- Removable floor of a tracked robot's hull, pressed against a sponge gasket.
- Quantity: 5 a year.
- Datum: x rearward from the drive axis, y from the centre plane, z from the floor.
- Seat at z 11.2, reaching from x -3.6 to 161.6 and 82 mm wide. The opening in it runs from x 8.5 to 145; it is 72.6 mm wide as far as x 36.5, and 59.2 mm behind that.
- The gasket is 1 mm thick when squeezed. Hard spacer rings at the screws set this.
- Ten M3 countersunk screws, heads 6.7 mm: at x 3.75, y 0 and ±28; at x 44, 96.9 and 149.75, y ±34.35; at x 149.75, y 0.
- Grit and floor joints 5 mm high pass beneath, in both directions of travel, and may scrape it.
- Mass allowance 0.12 kg.

Under the gasket there are 5.2 mm down to the tallest grit, and nothing may hang below the plate. A flush M3 head needs a countersink 1.7 mm deep, so the plate must be thicker than that. In steel even 2 mm would weigh 0.2 kg. I use 6061 at 2.66 mm, which weighs 0.09 kg and leaves almost 1 mm of straight hole under each countersink. The underside then lies 7.5 mm above the floor.

The outline is laser-cut, 159.5 × 81 mm, and covers the whole opening with a margin for the gasket. The lower edges at front and rear are bevelled by 2 mm, so the plate rides over what it touches whichever way the robot drives. The countersinks are 6.8 mm across, a little over the head, and are drilled in a jig because all ten must match the seat.

CAD program (OpenSCAD, mm):

```openscad
// Bottom cover. x and y are as in the brief; z = 0 is its underside, 7.54 above the floor.

$fn = 96;
eps = 0.01;

LEFT = -1;
RIGHT = 1;
SIDES = [LEFT, RIGHT];
CLEAR_3 = 3.4;
SIDE_T = 1.9;
HULL_W = 82;
WALL_Y = HULL_W / 2;
INNER_Y = WALL_Y - SIDE_T;

// under the keel, with sloping ends and its screws flush
COVER_T = 2.66;
COVER_X0 = -3.5;
COVER_X1 = 156;
COVER_W = 81;
COVER_R = 2;
COVER_BEVEL = 2;
COVER_CSK = 6.8;

HATCH_X0 = 8.5;
HATCH_X1 = 145;
RAIL_W = 9.5;
SCREW_X0 = HATCH_X0 - RAIL_W / 2;
SCREW_X1 = HATCH_X1 + RAIL_W / 2;
SCREW_Y = INNER_Y - RAIL_W / 2;

// the front screws clear the motor mounts inside the hull, the side screws the wide front part of the opening
FRONT_SCREW_Y = 28;
SIDE_SCREW_X = 44;
COVER_SCREWS = concat(
    [for (k = [-1:1]) [SCREW_X0, k * FRONT_SCREW_Y]],
    [[SCREW_X1, 0]],
    [for (k = [0:2], side = SIDES)
        [SIDE_SCREW_X + k * (SCREW_X1 - SIDE_SCREW_X) / 2, side * SCREW_Y]]
);

module cover_outline() {
    offset(r = COVER_R)
        translate([COVER_X0 + COVER_R, -COVER_W / 2 + COVER_R])
            square([COVER_X1 - COVER_X0 - 2 * COVER_R, COVER_W - 2 * COVER_R]);
}

// A through hole, countersunk at 90 degrees from the underside.
module screw_hole() {
    translate([0, 0, -eps]) {
        cylinder(h = COVER_T + 2 * eps, d = CLEAR_3);
        cylinder(h = COVER_CSK / 2 + eps, r1 = COVER_CSK / 2 + eps, r2 = 0);
    }
}

module cover() {
    difference() {
        linear_extrude(COVER_T)
            cover_outline();

        for (x = [COVER_X0, COVER_X1])
            translate([x, 0, 0])
                rotate([90, 0, 0])
                    linear_extrude(COVER_W + 2, center = true)
                        circle(COVER_BEVEL, $fn = 4);

        for (p = COVER_SCREWS)
            translate(p)
                screw_hole();
    }
}

cover();
```
